- It carries a glass jar up and down a 25 mm post, by hand.
- Datum: the post's axis and the deck, with the jar down.
- Inside: roller bushings, 42 mm across and 58 mm long together, held both ways.
- Toward the jar: a steel arm, 20 mm wide and 54 mm high, joined for good.
- Opposite: a 12 mm guide rod, 31 mm from the axis, up to height 634. It must stop the jar turning for the first 499 mm of lift. Then the jar swings 90° aside and must rest on the rod's end without drifting.
- A cap at height 653 ends the lift. A pin behind the rod leaves 37 mm from the axis.
- The post's socket reaches height 66.
- Load: 117 N at 238 mm and a 62 N push at 337 mm make 49 N m.
- Clean room air, light oil; 40 a year.

Between the 42 mm bushings and the guide rod's near side, 25 mm from the axis, only 4 mm are free. The body is therefore a sleeve of 45 mm, with a 1.5 mm wall and 2.5 mm of air to the rod. At 49 N m it sees 49 000/2170 = 23 MPa.

The press fit strains it far more. In a 41.95 mm bore the bronze bushings would be 0.05 mm too large, and the wall would take about 0.04 mm of that: 193 000 × 0.04/42 = 184 MPa round the sleeve. With the bending that would make about 200 MPa, and 304 yields from 205 MPa, which leaves no margin. The seat is therefore bored to 41.98 mm, which brings the 184 MPa down to about 74 MPa. It is bored to suit the bushings as measured, 0.01 to 0.03 mm under them, so the fit gives 110 MPa at most, and 133 MPa with the bending.

It is turned from 304 bar. The arm is welded on first and the bushings' seat bored afterwards, because welding would pull so thin a wall out of round. A lip at the bottom and a circlip groove at the top hold the bushings.

Only a ledge at the top, 68 mm across, touches the rod. Its notch is 12.2 mm wide. Its underside is at height 135, so it leaves the rod after 634 − 135 = 499 mm. Being 10 mm thick, it swings through the 19 mm between rod and cap.

A quarter turn from the notch, a seat 1 mm deep with rounded ends drops over the rod's end and keeps the parked jar there.

The model, in CadQuery:

```python
"""Carriage. z = 0 is its lower end, 80 above the deck with the jar down; x points to the jar. The notch runs on the guide rod; above the rod's end the jar swings aside, and that end settles into a seat under the ledge."""

import cadquery as cq

GUIDE_D = 12
GUIDE_NOTCH = 12.2
GUIDE_X = -31
NOTCH_X = GUIDE_X + 1
CARRIAGE_D = 45
CARRIAGE_L = 65
LEDGE_D = 68
LEDGE_T = 10
BUSHING_L = 58
BUSHING_SEAT = (28, 3)
BUSHING_BORE = 41.98  # a light press fit, which spares the thin wall; 0.01 to 0.03 under the bushings as measured
CIRCLIP_GROOVE = (44.5, 1.85)
BUSHING_LEAD = 0.5
PARK_TURN, PARK_SEAT, PARK_RAMP_R = 90, 1, 3  # where the raised jar is parked; depth and run-out of the seat that keeps it there
PARK_INNER = -GUIDE_X - GUIDE_D / 2 - 0.5

BUSHING_TOP = BUSHING_SEAT[1] + BUSHING_L

r, ledge, under = CARRIAGE_D / 2, LEDGE_D / 2, CARRIAGE_L - LEDGE_T
bore, (lip_d, lip_t), (groove_d, groove_w) = BUSHING_BORE / 2, BUSHING_SEAT, CIRCLIP_GROOVE

body = (
    cq.Workplane("XZ")
    .polyline([
        (lip_d / 2, 0), (r - 0.5, 0), (r, 0.5), (r, under), (ledge, under), (ledge, CARRIAGE_L - 0.5), (ledge - 0.5, CARRIAGE_L),
        (bore + BUSHING_LEAD, CARRIAGE_L), (bore, CARRIAGE_L - BUSHING_LEAD), (bore, lip_t), (lip_d / 2, lip_t),
    ])
    .close()
    .revolve(360, (0, 0, 0), (0, 1, 0))
)

groove = cq.Workplane("XY", origin=(0, 0, BUSHING_TOP)).circle(groove_d / 2).extrude(groove_w)

notch = (
    cq.Workplane("XY", origin=(NOTCH_X - GUIDE_D, 0, under))
    .slot2D(2 * GUIDE_D + GUIDE_NOTCH, GUIDE_NOTCH)
    .extrude(LEDGE_T)
)

parked = (
    cq.Workplane("XY")
    .box(ledge - PARK_INNER, GUIDE_D + 2 * PARK_RAMP_R, 2 * PARK_RAMP_R + 2, centered=(False, True, True))
    .edges("|X")
    .fillet(PARK_RAMP_R)
    .translate((PARK_INNER, 0, under + PARK_SEAT - PARK_RAMP_R - 1))
    .rotate((0, 0, 0), (0, 0, 1), 180 - PARK_TURN)
)

result = body.cut(groove).cut(notch).cut(parked)
```
